Each arm of a folding quadcopter is locked by a ring that a gloved hand can work without tools, and that must carry 40 N m of bending with no play. Distances run outward from the joint's face. The body's half has an outside thread M33 x 1.5 from -14 to -3.9 mm, and a plain nose 31.2 mm across from -3 mm to the face. The arm's half is a knuckle 31.2 mm across and 21 mm long, which ends in a square shoulder; beyond it runs a 28 mm tube, with a stop screw's head at 70 mm. The knuckle's first 8 mm have grooves 0.4 mm deep, 30 degrees apart, for a catch against vibration. To let the arm fold, the ring must slide clear of the knuckle. The shop needs 240 a year, for outdoor use.

A union nut meets this: a flange inside the sleeve bears on the knuckle's shoulder, and the thread pulls both faces together. It is turned from 7075-T6, with bore, thread and grip in one set-up so that they run true.

The bore is 31.25 mm, a close slide on the knuckle. The thread is 7.5 mm long, five turns, and about six turns free it. With its tail ending at 34 mm, the sleeve can move 36 mm in all to the stop screw, which brings its mouth to 23 mm, past the knuckle.

The outside is 37.5 mm, with grip rings 0.4 mm deep. These run round the sleeve, so they help a glove to pull it but not to turn it. A straight knurl of 1 mm pitch gives the grip for turning; it is cut 0.4 mm deep from 6 to 15 mm, where it leaves 2.7 mm of the 3.1 mm wall. Under a ring the wall over the thread is 1.85 mm, and 40 N m on 1,680 mm³ gives 24 MPa. Two M4 holes 3 mm outward of the face take ball plungers, which click into the grooves. The tail, bored 28.3 mm, guides the sleeve on the tube.

The model, in CadQuery:

```python
"""Lock sleeve. Six turns free it from the root; then it slides out along the tube. Two ball catches keep it from working loose."""

import cadquery as cq

BREAK = 0.3  # lead-in chamfers
ROOT_D = 33
LOCK_RELIEF = 3
KNUCKLE_L = 21
NOSE_L = 3
SLEEVE_D, SLEEVE_X, SLEEVE_BORE = 37.5, (-13, 21.5), 31.25
FLANGE_STEP, TAIL_D, TAIL_END, TAIL_BORE = (36, 24), 31, 34, 28.3  # the sleeve's flange and its tail on the tube
SLEEVE_RINGS, RING_W, RING_H = (-10, -6, 17), 1, 0.4
KNURL_X, KNURL_H, KNURL_N = (6, 15), 0.4, 118  # 118 grooves give a pitch of 1 mm
CATCH_X = 3
CATCH_D = 4

SLEEVE_RELIEF = (0.5 - NOSE_L - LOCK_RELIEF, 0.5 - NOSE_L, ROOT_D + 0.4)  # from, to, diameter
# Half sections, (x, radius)
SLEEVE_INSIDE = [(TAIL_END, TAIL_BORE / 2), (KNUCKLE_L, TAIL_BORE / 2), (KNUCKLE_L, SLEEVE_BORE / 2), (SLEEVE_RELIEF[1], SLEEVE_BORE / 2)]
SLEEVE_TAIL = [(SLEEVE_X[1] - BREAK, SLEEVE_D / 2), (SLEEVE_X[1], SLEEVE_D / 2 - BREAK), (SLEEVE_X[1], FLANGE_STEP[0] / 2),
               (FLANGE_STEP[1], FLANGE_STEP[0] / 2), (FLANGE_STEP[1], TAIL_D / 2), (TAIL_END - BREAK, TAIL_D / 2), (TAIL_END, TAIL_D / 2 - BREAK)]

mouth, r, (start, end, relief) = SLEEVE_X[0], SLEEVE_D / 2, SLEEVE_RELIEF
sleeve = (
    cq.Workplane("XY")
    .polyline([(mouth, ROOT_D / 2), (mouth, r - BREAK), (mouth + BREAK, r), *SLEEVE_TAIL, *SLEEVE_INSIDE,
               (end, relief / 2), (start, relief / 2), (start, ROOT_D / 2)])
    .close()
    .revolve(360, (0, 0, 0), (1, 0, 0))
)

# grip rings
rings = (
    cq.Workplane("XY")
    .pushPoints([(x - RING_W, r - RING_H) for x in SLEEVE_RINGS])
    .rect(RING_W, RING_H + 1, centered=False)
    .revolve(360, (0, 0, 0), (1, 0, 0))
)

# straight knurl, for turning
knurl = (
    cq.Workplane("YZ", origin=(KNURL_X[0], 0, 0))
    .polarArray(r, 180 / KNURL_N, 360, KNURL_N)
    .polygon(4, 2 * KNURL_H)
    .extrude(KNURL_X[1] - KNURL_X[0])
)

# ball catches, one on each side
catches = cq.Workplane("XZ", origin=(CATCH_X, 0, 0)).circle(CATCH_D / 2).extrude(r + 1, both=True)

result = sleeve.cut(rings).cut(knurl).cut(catches)
```
